Something has to hold a 29 kg battery down in a tracked robot that drops off kerbs. The battery is a flat-topped steel case 330 mm long, 240 mm wide and 225 mm high, and two upright M8 rods stand 185 mm to each side of its centre. On top, terminals begin 36 mm in front of the centre line and carrying handles stand 85 mm to the front and rear; both must stay free. The electronics tray is 56 mm above the case. Allow an upward pull of three times the battery's weight. It stays dry in the hull, and we need 100 a year.

A flat bar over the top does it, with a nut on each rod. I laser cut it from 6 mm S235 and zinc plate it.

It is 40 mm wide and lies on the centre line, so it stays 16 mm from the terminals and well clear of the handles. The length is 398 mm, 14 mm past each rod, with 9 mm holes for the M8 rods and rounded corners.

The pull is 29 × 9.81 × 3 = 853 N. If it presses evenly along the 330 mm case, the bar bends in the middle with 427 × (185 − 82.5) = 43,700 N mm. A 40 x 6 mm section has 240 mm³, so the stress is 182 MPa against a yield of 235. At 5 mm it would be 262 MPa and the bar would stay bent. A folded channel would be stiffer, but the flat bar is enough and leaves more room under the tray.

CAD program (FreeCAD, mm):

```python
"""Battery clamp."""

import FreeCAD as App
import Part
from FreeCAD import Vector

SIDES = (1, -1)
CLEAR = {3: 3.4, 4: 4.5, 5: 5.5, 6: 6.6, 8: 9, 10: 11, 12: 13.5, 16: 19}
END_T = 6
TIE_X = 185


def pierce(shape, points, d, reach=100):
    """Plain holes right through the piece that is being built."""
    holes = [Part.makeCylinder(d / 2, 2 * reach, Vector(x, y, -reach)) for x, y in points]
    return shape.cut(holes)


def block(x0, x1, y0, y1, z0, z1, r):
    box = Part.makeBox(x1 - x0, y1 - y0, z1 - z0, Vector(x0, y0, z0))
    upright = [e for e in box.Edges if e.BoundBox.ZLength > (z1 - z0) / 2]
    return box.makeFillet(r, upright)


clamp = block(-TIE_X - 14, TIE_X + 14, -20, 20, 0, END_T, 8)
clamp = pierce(clamp, [(s * TIE_X, 0) for s in SIDES], CLEAR[8])

result = clamp
Part.show(result)
```
